A life-size figure wears a stiff skirt in two halves, front and back. Near the hem something must hold the skirt in shape round the legs. Datum: the figure's upright axis, at the level of the thigh tops.

- Skirt: 3 mm ABS. At the datum its inside is a full oval (superellipse of exponent 2.4), 290 mm wide and 184 deep, which flares upward by about 5°.
- The front half stays on; the back half comes off. Two of its four 3.5 mm screws enter this part, 55 mm either side of the middle and 7 mm up.
- Two steel legs, 30 mm across, stand 58 mm either side and 0.5 mm behind the axis. The part slides down over them on to the thighs.
- Square frame tubes end 14 mm above the datum.
- Cooling air for electronics rises through the skirt.
- Load: part of the skirt's 1.4 kg, and bumps from bags.
- 60 figures a year.

The outline is a flared oval that must match the skirt all round. A sawn board would need a bevel that changes along its edge. Printed in PA12 powder, the edge simply follows the skirt's inside with 0.1 mm left for glue, and at 60 a year no mould pays. It is hidden, so it stays unpainted.

It is 14 mm thick and fills the space between the thighs and the frame tubes, which keeps it in place without screws of its own. That thickness also gives the back half's screws room: their 2.6 mm pilot holes lie at mid-height, in a rim about 20 mm deep.

Two 30.6 mm holes slide over the legs. For the air I open four windows of 62 × 40 mm and two of 36 × 64 mm, with rounded corners. What remains is a rim with ribs between the legs, which passes a bump on the skirt to the steel.

The model, in build123d:

```python
"""Hem former. Heights count from the floor, so the datum lies at z = 600; the figure's back is toward +y."""

import math
from collections import namedtuple
from functools import cache
from build123d import *

GLUE_LINE = 0.1  # under formed shells
PLAY = 0.3
LEG_X = 58
LEG_D = 30
THIGH_TOP = 600
HEM = 545
WAIST = 1032
SKIRT = ((520, -142, 142, -90, 90, 2.4), (600, -148, 148, -95, 95, 2.4), (753, -165, 165, -108, 108, 2.4), (850, -175, 175, -115, 115, 2.4),
         (910, -170, 170, -112, 112, 2.4), (WAIST, -140, 140, -92, 92, 2.4), (1055, -134, 134, -88, 88, 2.4))
SKIRT_WALL = 3
SKIRT_SCREW_X = 55
FORMER_T = 14
HIP_Z = 1020
BOX = 35
BOX_WALL = 2
BACK = BOX / 2
Z = Vector(0, 0, 1)
CUT, KEEP = Mode.SUBTRACT, Mode.INTERSECT
Bore = namedtuple("Bore", "at along d depth tap thread sink flat ream", defaults=(0, 0, 0, False, False))


def drill(bores):
    """Drills the part in hand."""
    tools = []
    for b in bores:
        r, tip = b.d / 2, 0 if b.flat else 0.3 * b.d
        mouth = ([(b.tap / 2, -0.6), (b.tap / 2, b.thread), (r, b.thread)] if b.tap else
                 [(b.sink / 2 + 8, -8), (r, b.sink / 2 - r)] if b.sink else [(r, -0.6)])
        profile = [(0, mouth[0][1]), *mouth, (r, b.depth), (0, b.depth + tip)]
        tool = Solid.revolve(Face(Wire.make_polygon([(u, 0, v) for u, v in profile])), 360, Axis.Z)
        tools.append(Plane(b.at, z_dir=b.along) * tool.rotate(Axis.Z, 37))
    add(tools, mode=CUT, clean=False)


def corners(x, y):
    return [(-x, -y), (x, -y), (x, y), (-x, y)]


def outline(points, plane=Plane.XY):
    """A sketch through corners (u, v) or (u, v, radius)."""
    turn = sum(a[0] * b[1] - a[1] * b[0] for a, b in zip(points, [*points[1:], points[0]]))
    with BuildSketch() as sketch:
        Polygon(*(p[:2] for p in (points if turn > 0 else points[::-1])), align=None)
        for u, v, radius in (p for p in points if len(p) > 2):
            fillet(sketch.vertices().sort_by_distance((u, v, 0))[0], radius)
    return plane * sketch.sketch


def rounded(w, h, r, plane=Plane.XY, at=(0, 0)):
    return outline([(at[0] + u, at[1] + v, r) for u, v in corners(w / 2, h / 2)], plane)


def block(x0, x1, y0, y1, z0, z1):
    return Solid.make_box(x1 - x0, y1 - y0, z1 - z0, Plane((x0, y0, z0)))


def slab(z0, z1):
    return block(-300, 300, -300, 300, z0, z1)


def rod(d, start, end):
    way = Vector(end) - Vector(start)
    return Solid.make_cylinder(d / 2, way.length, Plane(start, z_dir=way))


def prism(sketch, way):
    return Solid.extrude(sketch.face(), way)


def fair(rows, count):
    """Rows at even steps, on curves that pass through the given ones and never overshoot them."""
    steps = [math.hypot(b[0] - a[0], max(abs(v - u) for u, v in zip(a[1:5], b[1:5]))) for a, b in zip(rows, rows[1:])]
    rates = [[(v - u) / h for u, v in zip(a, b)] for a, b, h in zip(rows, rows[1:], steps)]
    slopes = [rates[0], *([2 * p * q / (p + q) if p * q > 0 else 0 for p, q in zip(a, b)] for a, b in zip(rates, rates[1:])), rates[-1]]
    out = []
    for i in range(count):
        s, k = i * sum(steps) / (count - 1), 0
        while k < len(steps) - 1 and s > steps[k]:
            s, k = s - steps[k], k + 1
        t, h = s / steps[k], steps[k]
        out.append([(1 + 2 * t) * (1 - t) ** 2 * a + t * (1 - t) ** 2 * h * p + t * t * (3 - 2 * t) * b + t * t * (t - 1) * h * q
                    for a, b, p, q in zip(rows[k], rows[k + 1], slopes[k], slopes[k + 1])])
    return out


def ring(z, x0, x1, y0, y1, n, egg, count=24):
    """Points round one section. n: 2 an ellipse, 4 nearly square; egg: how much wider it is toward +y."""
    points = []
    for k in range(count):
        turn = 2 * math.pi * (k + 4.5) / count + math.pi / 2
        u, v = math.cos(turn), math.sin(turn)
        r = (abs(u) ** n + abs(v) ** n) ** (-1 / n)
        points.append(Vector((x0 + x1) / 2 + (x1 - x0) / 2 * r * u * (1 + egg * r * v), (y0 + y1) / 2 + (y1 - y0) / 2 * r * v, z))
    return points


def hoop(points):
    """A closed curve through the points, as smooth where it closes as anywhere else."""
    slope = lambda j: sum(((points[j + k] - points[j - k]) * -3 * (math.sqrt(3) - 2) ** k for k in range(1, 10)), Vector())
    return Wire([Edge.make_spline(points, [slope(0), slope(-1)], periodic=True, parameters=list(range(len(points) + 1)), scale=False)])


@cache
def body(rows, wall=0.0, count=16):
    """A smooth solid up Z through rows (z, x0, x1, y0, y1, n, egg). With wall: the surface that far inside it (outside, if negative)."""
    grid = [ring(*row) for row in fair([(*row, 0)[:7] for row in rows], count)]
    sections = []
    for k, points in enumerate(grid):
        below, above = grid[max(k - 1, 0)], grid[min(k + 1, count - 1)]
        normals = [(points[(j + 1) % len(points)] - points[j - 1]).cross(above[j] - below[j]).normalized() for j in range(len(points))]
        moved = [p - n * wall for p, n in zip(points, normals)]
        if k in (0, count - 1):
            level = sum(p.Z for p in moved) / len(moved)
            moved = [Vector(p.X, p.Y, level) for p in moved]
        sections.append(hoop(moved))
    return Solid.make_loft(sections)


@cache
def skin_spot(rows, start, way):
    """Where a line from outside meets that body, and the way straight into it there."""
    point, normal = min(body(rows).find_intersection_points(Axis(start, way)), key=lambda found: (found[0] - Vector(start)).length)
    return point, normal * math.copysign(1, normal.dot(Vector(way)))


def join(*shapes, mode=Mode.ADD):
    """Adds sculpted bodies to the part in hand, one after the other."""
    for shape in shapes:
        add(shape, mode=mode, clean=False)


def cut(*shapes):
    join(*shapes, mode=CUT)


def common(first, *others):
    with BuildPart() as part:
        join(first)
        join(*others, mode=KEEP)
    return part.part


LEG_Y = BACK - BOX_WALL - LEG_D / 2
LEG_BORE = LEG_D + 2 * PLAY
HIP_FORMER_Z = HIP_Z - BOX / 2 - FORMER_T
SKIRT_SCREW_Z = (THIGH_TOP + FORMER_T / 2, HIP_FORMER_Z + FORMER_T / 2)


def skirt_holes(heights=SKIRT_SCREW_Z):
    """The back half's screws, on the half at -y."""
    spots = [skin_spot(SKIRT, (s * SKIRT_SCREW_X, -200, z), (0, 1, 0)) for z in heights for s in (-1, 1)]
    return [Bore(tuple(point), way, 3.8, 4 * SKIRT_WALL) for point, way in spots]


def round_the_back(bore):
    """That hole, turned half round the figure."""
    (x, y, z), way = bore.at, bore.along
    return bore._replace(at=(-x, -y, z), along=Vector(-way.X, -way.Y, way.Z))


def former(z, screw_z):
    """A bulkhead that follows the skirt's inside, open for the cooling air."""
    with BuildPart() as part:
        join(common(body(SKIRT, SKIRT_WALL + GLUE_LINE), slab(z, z + FORMER_T)))
        cut(*(prism(rounded(62, 40, 14, Plane.XY.offset(z - 1), at), (FORMER_T + 2) * Z) for at in corners(42, 46)))
        cut(*(prism(rounded(36, 64, 14, Plane.XY.offset(z - 1), (s * 108, 0)), (FORMER_T + 2) * Z) for s in (-1, 1)))
        drill([round_the_back(b)._replace(d=2.6, depth=17, flat=True) for b in skirt_holes([screw_z])])
    return part.part


with BuildPart() as part:
    join(former(THIGH_TOP, SKIRT_SCREW_Z[0]))
    cut(*(rod(LEG_BORE, (s * LEG_X, LEG_Y, HEM), (s * LEG_X, LEG_Y, WAIST)) for s in (-1, 1)))

result = part.part
```
